- Rotating floor of a lidar turret: carries the ranging head round at 360 rpm, all day, indoors.
- Datum: turning axis, and the belt's middle plane z = 0, up positive; mm.
- Belt: round rubber, 1.5 thick, its middle on radius 30.
- Bearing: bore 17, inner ring 19.9 outside, z −8.1 to −3.1, bonded.
- Power coil: 13.1 across, 5 high, in the axis within the bearing.
- Fixed coil below it: 22 across, top at z −8.6; it stands still.
- Fixed base below: top at z −2.6.
- Hood: 62 across outside, 58.7 inside, lower edge at z 1.1; its 2.2 screws at (−14, ±15) seat at z 10.
- Ranging head: 14 g, 2.2 screws at (2, ±17), seat z 4.9.
- Light fork: body 7.8 x 4 at (−21.5, 0), reaching down through the floor; 2.2 screw at (−21.5, 7), seat z 4.9.
- 50,000 a year.

The disc must stay flat and the belt's seat round, so I mould it in PC, which shrinks little and evenly, and gate it at the end of the hub, near the axis. That end runs only 0.5 mm above the fixed coil, and a gate's vestige can stand as proud as that. On a flat end it may rub, so I sink it in a notch across the hub's wall, 2.4 mm wide and 0.6 mm deep. The vestige then ends at least 0.1 mm inside the notch, and 0.6 mm clear of the coil.

The floor is 1.8 mm thick and clears the base by 0.6 mm. Below it a hollow hub enters the bearing with about 0.1 mm for adhesive, stops against the inner ring with a shoulder, and holds the coil in its bore.

A full belt groove would be an undercut. I mould only its lower flank and its seat, at radius 29.25; the hood's lower edge makes the upper flank. The tool then needs no slides. A thin rim stands up 3 mm above the belt plane inside the hood and centres it roughly.

Five bosses bring hood, head and fork to their heights. The fork drops through a slot 8 x 4.2 mm, which also keeps it from turning on its single screw.

The model, in CadQuery:

```python
"""Turntable. Here the belt's middle plane, the brief's z = 0, lies at z = BELT_Z: every z is the brief's plus 75.6."""

import cadquery as cq

DEEP_DRAFT = 0.6
GATE_NOTCH_W, GATE_NOTCH_DEPTH = 2.4, 0.6
PILOT, BOSS = 1.7, 5.2  # thread-forming screws
HOOD_R = 31


def both(*points):
    """Each point, then its twin at the opposite y."""
    return [(x, side * y) for x, y in points for side in (1, -1)]


BELT_Z = 75.6
BELT_D = 1.5
BELT_R = 30
HOOD_SCREWS, OPTICS_SCREWS = both((-14, 15)), both((2, 17))
CODE_R = 21.5
FORK_SCREW = (-CODE_R, 7)


def bosses(body, points, z0, z1, depth):
    """Screw bosses that rise from z0, with their pilot holes."""
    posts = (
        cq.Workplane("XY", origin=(0, 0, z0))
        .pushPoints(points)
        .circle((BOSS + (z1 - z0) / 48) / 2)
        .extrude(z1 - z0, taper=DEEP_DRAFT)
    )
    pilots = (
        cq.Workplane("XY", origin=(0, 0, z1))
        .pushPoints(points)
        .circle((PILOT + 0.1) / 2)
        .extrude(-depth, taper=DEEP_DRAFT)
    )
    return body.union(posts).cut(pilots)


BEARING_Z = 67.5
TABLE_Z0 = 73.6
TABLE_Z1 = 75.4
HOOD_Z1 = 91.6
OPTICS_Z = 79

seat = BELT_R - BELT_D / 2
table = (
    cq.Workplane("XZ")
    .polyline([
        (6.58, BEARING_Z),
        (8.1, BEARING_Z),
        (8.4, BEARING_Z + 0.4),
        (8.45, BEARING_Z + 5),
        (9.7, BEARING_Z + 5),
        (9.8, TABLE_Z0),
        (HOOD_R, TABLE_Z0),
        (HOOD_R, TABLE_Z0 + 0.9),
        (seat, BELT_Z - 0.7),
        (seat, BELT_Z + 1),
        (seat - 0.35, BELT_Z + 1),
        (seat - 0.5, BELT_Z + 3),
        (seat - 1.9, BELT_Z + 3),
        (seat - 2, TABLE_Z1),
        (6.66, TABLE_Z1),
    ])
    .close()
    .revolve(360, (0, 0, 0), (0, 1, 0))
)
table = bosses(table, HOOD_SCREWS, TABLE_Z1, HOOD_Z1 - 6, 6)
table = bosses(table, [*OPTICS_SCREWS, FORK_SCREW], TABLE_Z1, OPTICS_Z + 1.5, 5.7)

# locates the light fork
fork_slot = cq.Workplane("XY", origin=(-CODE_R, 0, TABLE_Z0)).rect(8, 4.2).extrude(TABLE_Z1 - TABLE_Z0)

# sinks the gate's vestige, clear of the fixed coil
gate_notch = (
    cq.Workplane("XY", origin=(7.5, 0, BEARING_Z))
    .rect(3, GATE_NOTCH_W)
    .extrude(GATE_NOTCH_DEPTH, taper=DEEP_DRAFT)
)

result = table.cut(fork_slot).cut(gate_notch)
```
